At the top of a chain lift, two pedestal bearings carry the upper sprocket's shaft above a 5 mm steel head plate, and each needs a seat that lifts it and takes its bolts. The bearing's foot is 127 x 38 mm and 14 mm thick, with M10 x 30 bolts and 2 mm washers 95 mm apart and the shaft 33.3 mm above its underside; the sprocket's 70 mm hub ends 20.4 mm from the bearing's middle plane and overhangs the plate. Each bearing presses down with up to 1.3 kN, the M8 stud of a rubber buffer under the plate stands 3 mm out of it on the seat's centre line, 28.7 mm ahead of the shaft, and 240 seats are made a year.

Set directly on the plate, the shaft would lie 33.3 mm up while the hub has a radius of 35 mm, so the hub would foul. A 20 mm riser leaves 18.3 mm under it.

The same height gives the bolts their thread. They reach 30 − 2 − 14 = 14 mm into the riser; the 5 mm plate alone would offer little more than three turns.

I saw it from S235 flat bar, 130 x 38 x 20 mm, and weld it to the head plate. The 38 mm width matches the bearing's foot and keeps 1.4 mm from the end of the hub. Two M10 threads go through at 95 mm spacing. A 9 mm hole, 28.7 mm ahead of the middle, lets the riser sit flat over the stud's end.

The model, in CadQuery:

```python
"""Bearing riser."""

import math
import cadquery as cq

SIDES = (-1, 1)
CLEAR = {3: 3.4, 4: 4.5, 5: 5.5, 6: 6.6, 8: 9, 10: 11}  # clearance holes for metric screws, by thread size
TUBE_X = 45
BUFFERS = [(127, s * 46) for s in SIDES]
RISER_L = 130
RISER_W = 38
RISER_H = 20
BLOCK_BOLTS = 95
CHAIN_PITCH = 15.875
TEETH = 21
SPROCKET_R = CHAIN_PITCH / 2 / math.sin(math.pi / TEETH)
SPROCKET_X = TUBE_X + SPROCKET_R


result = (
    cq.Workplane("XY")
    .box(RISER_L, RISER_W, RISER_H, centered=(True, True, False))
    .faces(">Z")
    .workplane()
    .pushPoints([(s * BLOCK_BOLTS / 2, 0) for s in SIDES])
    .hole(10)
    .pushPoints([(BUFFERS[0][0] - SPROCKET_X, 0)])
    .hole(CLEAR[8])  # for the end of the buffer's stud
)
```
